Guard for a belt drive under a machine table, to keep fingers and threads out from below. 60 a year. Datum: the side rail's inner face and underside, and the drive shaft's axis.

- Shaft: 20 mm, square to the rail, 28 mm below the underside. It runs on past the guard both ways and is fitted first.
- Pulley: radius 21 mm, 14 to 52 mm from the face. An equal idler sits 635 mm ahead, on a plate bolted to the rail's face. The plate is 6 mm thick and 84 mm wide on the rail, and narrows to 36 mm at its foot, 46 mm below the underside. It slides nearly 6 mm each way to tension the belt. The head of the idler's M8 axle screw, 13 mm across, stands 8 mm out under the rail.
- Belt: 25 mm wide, its middle 29 mm from the face.
- A moving steel upright runs along the belt, 60 to 65 mm from the face. Its foot grips the belt and reaches to 4 mm from the face, just below the underside.
- A cable tray begins 73 mm from the face.
- The rail has M4 threads 21 mm above its underside, 60 and 520 mm ahead of the shaft.
- It must come off downward for belt changes.

The space between upright and cable tray is only 8 mm, which calls for thin sheet. I use 1.5 mm DC01, cut by laser, bent on the brake and painted. The inner wall's outside is 70.5 mm from the rail, leaving 4 mm to the upright and 2.5 mm to the tray.

The trough is 724 mm long and closed at both ends, round pulley and idler. Its floor lies about 10 mm under the pulley. The outer wall rises along the rail's face and takes the two M4 screws. It leaves 2.5 mm to the upright's foot.

The shaft is already there, so both long walls have a slot 26 mm wide, open at the top. The guard goes up round the shaft with 3 mm to spare and comes down the same way. Near the idler the outer wall is cut away over 105 mm to let the idler's plate in. The plate narrows downward and does not close that corner by itself: on each side of it a gap about 25 mm wide at the axle's height would let a finger through under the rail to the idler and belt, some 15 mm behind. So a 1.5 mm sheet, 125 mm long and 55 mm high, is welded over the cut on the outer wall's outside before painting, flush with the trough's idler end and with its top 2 mm below the rail. A slot in it, 28 mm wide and 40 mm deep, open at the top and in line with the axle, clears the screw's head by nearly 2 mm at either end of the plate's slide. The plate covers this slot from behind.

CAD program (FreeCAD, mm):

```python
"""Right trough. Guards a Y belt with its pulley and idler from below, and hangs on the side rail.

Drawn where it sits in the machine: the rail's inner face is x = 1400 and its underside z = 605; the shaft's axis is y = 740, z = 577.
The guard lies on the face's -x side, save its cover sheet under the rail, and ahead is -y.
"""

import math
import FreeCAD as App
import Part
from FreeCAD import Vector

LEFT = Vector(-1, 0, 0)
CLEAR = {3: 3.4, 4: 4.5, 5: 5.5, 6: 6.6, 8: 9.0}
HALF, TOP, BOARD = 1500, 780, 25
UNDER = TOP - BOARD
LEG_TUBE = (100, 100, 3, 6)
RAIL_TUBE = (40, 100, 3, 6)
ARM_TUBE = (30, 50, 2, 4)
INNER = HALF - LEG_TUBE[0]
RAIL_TOP = UNDER - ARM_TUBE[1]
RAIL_Z = RAIL_TOP - RAIL_TUBE[1]
RAIL_MID = (RAIL_Z + RAIL_TOP) / 2
RAIL_20 = dict(w=20, h=17.5, hole=6, bore=9.5, deep=8.5, bw=44, bl=77.5, bh=30, gap=4.6, across=32, along=36, m=5)  # HGR20, HGH20CA
Y_BAR_T = 25
BAR_SHIM = 5
Y_BAR_FACE = INNER - BAR_SHIM - Y_BAR_T
BLADE_T, BLADE_OUT = 5, Y_BAR_FACE - RAIL_20["bh"]
BLADE_IN = BLADE_OUT - BLADE_T
SHAFT_Y = 740
PILLOW_H = 28
SHAFT_Z = RAIL_Z - PILLOW_H
IDLER_Y = 105
GUARD_SCREW_Z = 626
SHAFT_WAY = 26
TROUGH_X, TROUGH_Y, TROUGH_Z, TROUGH_SCREWS = BLADE_IN - 5.5, (52, 776), (545, 615), (220, 680)
COVER_T = 1.5


def outline(points):
    """A face through (corner, radius) pairs; the rounded corners are square."""
    runs = []
    for k, (p, r) in enumerate(points):
        if r:
            a = (points[k - 1][0] - p).normalize()
            b = (points[(k + 1) % len(points)][0] - p).normalize()
            runs.append((p + a * r, p + (a + b) * (r - r / math.sqrt(2)), p + b * r))
        else:
            runs.append((p,))
    edges = []
    for run, following in zip(runs, runs[1:] + runs[:1]):
        if len(run) == 3:
            edges.append(Part.Arc(*run).toShape())
        edges.append(Part.LineSegment(run[-1], following[0]).toShape())
    return Part.Face(Part.Wire(edges))


def folded(points, t, normal):
    """The section of bent sheet: the points trace its outer face, and the sheet lies to their left, seen against the normal."""
    sides = [normal.cross((b - a).normalize()) for a, b in zip(points, points[1:])]
    near, far = [], []
    for k, p in enumerate(points):
        if k == 0 or k == len(points) - 1:
            near.append((p, 0))
            far.append((p + sides[min(k, len(sides) - 1)] * t, 0))
        else:
            near.append((p, 2 * t))
            far.append((p + (sides[k - 1] + sides[k]) * t, t))
    return outline(near + far[::-1])


def block(x, y, z):
    return Part.makeBox(x[1] - x[0], y[1] - y[0], z[1] - z[0], Vector(x[0], y[0], z[0]))


def slot(y, z, width, start, end):
    """An upright slot along x, round about (y, z) below and open at the top."""
    r = width / 2
    a, b = Vector(start, y - r, z), Vector(start, y + r, z)
    c, d = Vector(start, y + r, RAIL_MID), Vector(start, y - r, RAIL_MID)
    wire = Part.Wire([
        Part.Arc(a, Vector(start, y, z - r), b).toShape(),
        Part.LineSegment(b, c).toShape(),
        Part.LineSegment(c, d).toShape(),
        Part.LineSegment(d, a).toShape(),
    ])
    return Part.Face(wire).extrude(Vector(end - start, 0, 0))


(front, back), (low, high), t = TROUGH_Y, TROUGH_Z, COVER_T

y = back - 4
section = [Vector(TROUGH_X, y, high), Vector(TROUGH_X, y, low), Vector(INNER, y, low), Vector(INNER, y, GUARD_SCREW_Z + 7)]
channel = folded(section, t, Vector(0, -1, 0)).extrude(Vector(0, front + 4 - y, 0))

z = low + 4
section = [Vector(INNER - 4, back, z), Vector(TROUGH_X, back, z), Vector(TROUGH_X, front, z), Vector(INNER - 4, front, z)]
ends = folded(section, t, Vector(0, 0, 1)).extrude(Vector(0, 0, RAIL_Z - 3 - z))

trough = channel.fuse(ends).removeSplitter()
trough = trough.cut(block((INNER - t, INNER), (front, IDLER_Y + 52), (SHAFT_Z - 22, RAIL_TOP)))  # room for the idler's plate, which fills only part of this corner

cover = block((INNER, INNER + t), (front, IDLER_Y + 72), (RAIL_Z - 57, RAIL_Z - 2))  # a cover sheet, welded on, closes the rest under the rail
cover = cover.cut(slot(IDLER_Y, SHAFT_Z, 28, INNER, INNER + t))  # lets it up round the axle screw's head
trough = trough.fuse(cover).removeSplitter()

# A slot, open at the top, lets the guard up round the cross shaft.
trough = trough.cut(slot(SHAFT_Y, SHAFT_Z, SHAFT_WAY, TROUGH_X, INNER))

for y in TROUGH_SCREWS:
    trough = trough.cut(Part.makeCylinder(CLEAR[4] / 2, t, Vector(INNER, y, GUARD_SCREW_Z), LEFT))

result = trough.removeSplitter()
Part.show(result)
```
